- Job: close the top of a mower's height dial, hide its fixing screw, and show on the scale round the dial which height is set.
- Seat: a round recess in the dial, 45 mm across and 5 mm deep, with a flat floor.
- Screw: its head stands in the middle of the floor, 8 mm across and 3.5 mm high.
- The mark must be readable from standing height. The cap is turned to the right angle when it is fitted.
- Service: it must come off again to reach the screw, without harm to the dial.
- It carries no load beyond a thumb. Sun, rain and grass juice.
- 30,000 a year, one on each mower.

It is a shallow lid in the recess. In the recess it is 44.8 mm across, which leaves 0.1 mm all round: a tidy seam, but no press fit that would stop it coming out. A tapered foot leads it in.

The top is 1.8 mm thick on a rim that stands on the recess floor. Under the top there are 4.9 mm, so it clears the 3.5 mm screw head and the rim does the carrying. The rim's flat foot takes adhesive tape, which holds the cap yet lets go when it is prised. With a smooth side alone, a blade would find nothing to lift: the seam narrows to 0.1 mm, so the dial would suffer. The cap therefore has a lip opposite the pointer, 10 mm wide and 0.9 mm thick, that reaches 1.5 mm out over the dial with 0.8 mm of air under it. Lip and air together set the height: the cap ends 1.7 mm above the dial, with its edge bevelled. Under the lip the rim stands up to 0.25 mm further back and is drafted toward the foot.

The pointer is a sunk triangle 11 mm long and 12 wide, with its tip 2.4 mm from the bevel, pointing at the scale. At 0.3 mm deep it can't wear off as print would. Bare, it would be as black as the rest of the cap, and so shallow a step can't be read from standing height: the triangle is therefore filled with white outdoor paint, kept just below the surface. That is one more step, done before the cap is taped in. ASA suits the sun, and the mould parts near the foot, where the line is hidden in the recess; only at the lip does it climb to the lip's lower edge.

The part in CadQuery (millimetres):

```python
"""Dial cap. Heights count from the lawn: the floor of the dial's recess lies at z = 230.5. The dial's axis is z, and the pointer looks to -y."""

import cadquery as cq


def turned(profile):
    """The (r, z) profile revolved about z."""
    return cq.Workplane("XZ").polyline(profile).close().revolve(360, (0, 0, 0), (0, 1, 0))


DIAL_Z = (214.3, 235.5)
CAP_D = 45
CAP_FLOOR_Z = 230.5

LIP_HALF, LIP_REACH, LIP_T, LIP_AIR = 5, 1.5, 0.9, 0.8  # half its width, reach over the dial, thickness, and the air under it

r, lip_z = CAP_D / 2, DIAL_Z[1] + LIP_AIR
top = lip_z + LIP_T
part = turned([(0, top), (r - 0.6, top), (r - 0.2, top - 0.6), (r - 0.1, CAP_FLOOR_Z + 2.8), (r - 0.1, CAP_FLOOR_Z + 0.5), (r - 0.45, CAP_FLOOR_Z), (r - 1.8, CAP_FLOOR_Z), (r - 1.9, top - 1.8), (0, top - 1.8)])

# pointer, filled with white paint
pointer = (
    cq.Workplane("XY", origin=(0, 0, top - 0.3))
    .polyline([(0, -r + 3), (6, -r + 14), (-6, -r + 14)])
    .close()
    .extrude(0.4)
)
part = part.cut(pointer)

# under the lip the rim is drafted toward the foot, since the lower half of the mould forms it there
room = turned([(r - 0.25, lip_z), (r + 1, lip_z), (r + 1, CAP_FLOOR_Z), (r - 0.35, CAP_FLOOR_Z)])
x = LIP_HALF + 0.8
flanks = (
    cq.Workplane("XY", origin=(0, r - 1, CAP_FLOOR_Z - 1))
    .rect(2 * x, 6)
    .extrude(lip_z - CAP_FLOOR_Z + 2, taper=5)
)
part = part.cut(room.intersect(flanks))

# the lip, by which a blade lifts the cap; it is too low to need draft
lip = (
    cq.Workplane("XY", origin=(0, r - 4, lip_z))
    .box(2 * LIP_HALF, 4 + LIP_REACH, LIP_T, centered=(True, False, False))
    .edges("|Z and >Y")
    .fillet(1)
)
result = part.union(lip)
```
